Each of five joints in a robot arm needs a body that carries its whole output and turns torque into strain for foil gauges: 2,000 a year. It works dry, inside the joint.

Take z from the face of the shim on the output bearing's inner ring, which is 36 mm across. A tube 19.96 mm across stands 4 mm out of it. Eight M4 × 25 screws on a 27 mm circle from 0° clamp the stack, with their heads' seats at z 5.5; a 3 mm dowel at 67.5° on the same circle stands 2.5 mm out.

The driven link has a 90 mm bore with its floor at z 12, and takes a 3 mm dowel at 11.25° on an 80 mm circle. Some links use eight M4 axial screws on that circle from 22.5°; others use eight M4 radial screws at z 7 from 0°, and narrow to 89.8 mm from z 0 to 12: they are warmed to 100 °C and shrink onto this part. Eight gear screws on a 62 mm circle from 0° must be driven through this part. A 46 mm circuit board lies on top, on two M2.5 screws 39 mm apart.

Peak torque is 64 N m, with 85 N m of tilt. If a drive's fault closes its brake at full speed, the torque reaches 99 N m. The gauge amplifier has 0.9 µV of noise at 3.3 V.

I make it a wheel: a 45 mm hub, four spokes and a rim that starts at 70 mm. The windows between the spokes let the gear's screws through. 7075-T6 allows high strain without yielding, and the wheel is turned, then milled.

The spokes are 5 mm wide and 11 mm tall, weak in twist and stiff in tilt. At 64 N m each carries 64 / (4 × 0.02875) = 557 N, which bends it to 76 MPa. Tilt of 85 N m puts about 92 MPa on the most loaded pair. The sum, near 170 MPa, is about a third of yield. When a brake closes at full speed, 99 N m bends the spokes to 118 MPa, and the sum is 210 MPa. A shrunk link grips the rim by 0.08 mm; if both give alike, the rim draws in by 0.02 mm, which adds at most about 0.02 / 12.5 × 72,000 = 115 MPa in the spokes. That makes 325 MPa, still under two thirds of the 505 MPa yield. Window corners have a 2.5 mm radius.

Shear gauges on two opposite spokes should give about 29 µV per N m, so noise is 0.9 / 29 = 0.03 N m. The spokes' tops, which carry the gauges, lie 1 mm under hub and rim.

The rim has both axial and radial threads, so one part fits every link.

The model, in OpenSCAD:

```openscad
// Small torque sensor. The shim's face, z 0 in the text, lies at z = 40 here; up is the same.

$fn = 96;
FINE = 360;  // facets of the large circles
eps = 0.01;

shell = 98;
seat = 90;
depth = 52;
bolt = 4;
bolt_circle = 80;
cup = 27;
hub_screw = 4;
hub_screw_length = 25;
hub_circle = 27;
sensor = 12;
hub = 45;
sensor_rim = 70;
spoke = 5;

TIGHT = 0.02;
SEAT_PLAY = 0.12;  // in a link's 90 mm bore, H7/e7; a link that narrows to 89.8 grips instead
LEAD_IN = 0.5;
SCREWS = 8;  // in each ring of screws
BOLT_TURN = 22.5;  // the axial bolts stand between the radial screws
RADIAL_SCREW = 4;
RADIAL_FROM_END = 5;
DOWEL = 3;
DOWEL_DEPTH = 5.5;
DOWEL_TURN = 11.25;
TUBE_PILOT = 20;
HUB_PIN_TURN = 67.5;  // one dowel lines up all that the hub's screws pass
HUB_PIN_DEPTH = 3.5;
SPOKES = 4;
SPOKE_TURN = BOLT_TURN;
WINDOW_CORNER = 2.5;
SMALL_SCREW = 2.5;
TORQUE_CIRCLE = 39;
TORQUE_TURN = SPOKE_TURN + 90;
PITCH = 0.45;  // of the small screws
TAP_DRILL = 2.05;
CLEAR = 4.5;  // for the hub's screws
COUNTERBORE = 7.5;

// Where the flexspline's boss begins, and the output tube's flange under it.
cup_boss = cup - 0.5 * (hub_screw + 1);
tube_flange = cup_boss - hub_screw;
hub_screw_seat = tube_flange + hub_screw_length;

SENSOR_RELIEF = 1;  // the spokes lie this much under the hub and the rim


// Places on a hole circle.
module places(d, count, turn = 0, z = 0) {
    for (k = [0 : count - 1])
        rotate([0, 0, turn + 360 * k / count])
            translate([d / 2, 0, z])
                children();
}

// Places round a cylinder, with z pointing outward.
module around(radius, z, count = SCREWS, turn = 0) {
    places(2 * radius, count, turn, z)
        rotate([0, 90, 0])
            children();
}

module drill(d, depth) {
    translate([0, 0, -depth])
        cylinder(d = d, h = depth + eps);
}

// A blind thread, drilled three pitches deeper.
module tap(d, depth) {
    drill(d, depth);
    drill(TAP_DRILL, depth + 3 * PITCH);
}

// What a link is fixed to: axial threads, radial threads and a dowel.
module end_holes() {
    places(bolt_circle, SCREWS, BOLT_TURN, depth)
        drill(bolt, sensor + eps);
    around(seat / 2, depth - RADIAL_FROM_END)
        drill(RADIAL_SCREW, (seat - sensor_rim) / 2 + 1);
    places(bolt_circle, 1, DOWEL_TURN, depth)
        drill(DOWEL - TIGHT, DOWEL_DEPTH);
}

// The bore is wider beside the screws' heads, whose counterbores open into it.
module sensor_section() {
    low = depth - sensor;
    bore = TUBE_PILOT / 2;
    outer = (seat - SEAT_PLAY) / 2;
    wide = (hub_circle - 4) / 2;
    polygon([
        [bore + LEAD_IN, low],
        [outer, low],
        [outer, depth - LEAD_IN],
        [outer - LEAD_IN, depth],
        [wide, depth],
        [wide, hub_screw_seat],
        [bore, hub_screw_seat],
        [bore, low + LEAD_IN]
    ]);
}

module spoke_ring() {
    difference() {
        circle(d = sensor_rim, $fn = FINE);
        circle(d = hub, $fn = FINE);
    }
}

// Four windows between the spokes; the gear's screws go in through them.
module sensor_windows() {
    offset(r = WINDOW_CORNER)
        offset(delta = -WINDOW_CORNER)
            difference() {
                spoke_ring();
                places(sensor_rim / 2, SPOKES, SPOKE_TURN)
                    square([sensor_rim * 0.6, spoke], center = true);
            }
}

difference() {
    rotate_extrude($fn = FINE)
        sensor_section();

    translate([0, 0, depth - sensor - eps])
        linear_extrude(sensor + 2 * eps)
            sensor_windows();
    translate([0, 0, depth - SENSOR_RELIEF])
        linear_extrude(SENSOR_RELIEF + eps)
            spoke_ring();

    end_holes();

    places(hub_circle, SCREWS, 0, depth) {
        drill(CLEAR, sensor + eps);
        drill(COUNTERBORE, depth - hub_screw_seat);
    }
    places(hub_circle, 1, HUB_PIN_TURN, depth - sensor)
        rotate([180, 0, 0])
            drill(DOWEL + 0.1, HUB_PIN_DEPTH);
    places(TORQUE_CIRCLE, 2, TORQUE_TURN, depth)
        tap(SMALL_SCREW, 5.5);
}
```
